A floor-standing battery module needs the top, front and bottom of its sealed housing. Positions: x from mid-width, z up from the underside, depth from the front face.

- End walls close both ends, outer faces 610 mm apart. Module height is 380 mm.
- A lid closes the rear. Its seal lies 165.5 mm deep; M4 blind nuts (5.4 mm shanks) sit at x ±55, ±165 and ±275, 10 mm from the top and bottom edges.
- A cell pack 329 mm high enters from the rear, centred in height.
- Front, at z 190: five light pins of 3.6 mm at x 0 to 80, pitch 20; two standoffs with 4.2 mm shanks at x −15 and 95; an M19 button at x 144.
- The pins' light guide is bonded on behind their holes. A lens, 230 × 24 mm and centred on x 0, is bonded on in front and covers the standoffs' holes too.
- Three more modules stand on top: 1,530 N, shared with the end walls and an inner prop.
- Outdoors, IP66. The front shows no joint.
- 40,000 a year.

The front may show no joint, so top, front and bottom are one sheet of 1.5 mm galvanised steel with four bends. Separate panels would put seams on the corners, each of which would have to be sealed.

The two long edges turn in as 20 mm rims. That puts the lid's nuts, 10 mm from the edge, in the middle of the sealing band. The opening between the rims is 380 − 2 × 20 = 340 mm, which passes the 329 mm pack with 5.5 mm to spare above and below.

At this volume a die blanks the sheet and pierces every hole in one stroke, so lights, standoffs and button keep their places to each other, as do the nuts along each rim. The brake then folds it, and its four bends set the distance between the two rows of nuts. The light holes are 4 mm, which leaves room for paint round the 3.6 mm pins, and the button's hole is 19.2 mm.

If the front alone took the whole load, it would see 1,530 / ((610 − 48) × 1.5) = 1.8 MPa across its row of holes. Buckling is left to the end walls and prop to prevent.

The model, in FreeCAD:

```python
"""Wrapper. Top, front and bottom in one sheet, with the long rims for the lid.

y = 0 is the middle of the module's 170 mm depth, so the front face lies at y = -85; y grows toward the rear.
"""

import FreeCAD as App
import Part
from FreeCAD import Vector

DEPTH = 170
HEIGHT = 380
FRONT, REAR, MID = -DEPTH / 2, DEPTH / 2, HEIGHT / 2
BOTH = (-1, 1)
BLIND_NUT = {3: (4.2, 6.4, 8), 4: (5.4, 7.9, 8.5), 5: (6.4, 8.7, 11.5)}  # shank, flange, length
STANDOFF_D = 4.2
BOX_W, SHEET = 610, 1.5
END = BOX_W / 2
RIM_Y, RIM_W, RIM_LINE = REAR - 4.5, 20, 10  # the folded rim under the lid
LID_PITCH_X = 110
LID_LONG = [((k - 2.5) * LID_PITCH_X, z) for z in (RIM_LINE, HEIGHT - RIM_LINE) for k in range(6)]
LIGHT_PITCH, LIGHT_D = 20, 3.6
LIGHT_X = [k * LIGHT_PITCH for k in range(5)]
DISPLAY_X = LIGHT_X[2]
DISPLAY_HOLES = 110
BUTTON_X = 144
BUTTON_HOLE = 19.2


def rounded_box(inset, radius):
    """The wrapper's envelope, inset on its four long sides, with its long edges rounded."""
    box = Part.makeBox(BOX_W, RIM_Y - FRONT - 2 * inset, HEIGHT - 2 * inset, Vector(-END, FRONT + inset, inset))
    long_edges = [e for e in box.Edges if abs(e.Length - BOX_W) < 1e-6]
    return box.makeFillet(radius, long_edges)


def hole(x, y, z, diameter):
    """A cutter through one sheet, from y towards the rear."""
    return Part.makeCylinder(diameter / 2, SHEET, Vector(x, y, z), Vector(0, 1, 0))


# a closed tube with an inside bend radius of one sheet, opened at the rear between the rims
wrapper = rounded_box(0, 2 * SHEET).cut(rounded_box(SHEET, SHEET))
wrapper = wrapper.cut(Part.makeBox(BOX_W + 2, DEPTH, HEIGHT - 2 * RIM_W, Vector(-END - 1, 0, RIM_W)))

holes = [hole(x, FRONT, MID, LIGHT_D + 0.4) for x in LIGHT_X]
holes += [hole(DISPLAY_X + i * DISPLAY_HOLES / 2, FRONT, MID, STANDOFF_D) for i in BOTH]
holes.append(hole(BUTTON_X, FRONT, MID, BUTTON_HOLE))
holes += [hole(x, RIM_Y - SHEET, z, BLIND_NUT[4][0]) for x, z in LID_LONG]

result = wrapper.cut(holes).removeSplitter()
Part.show(result)
```
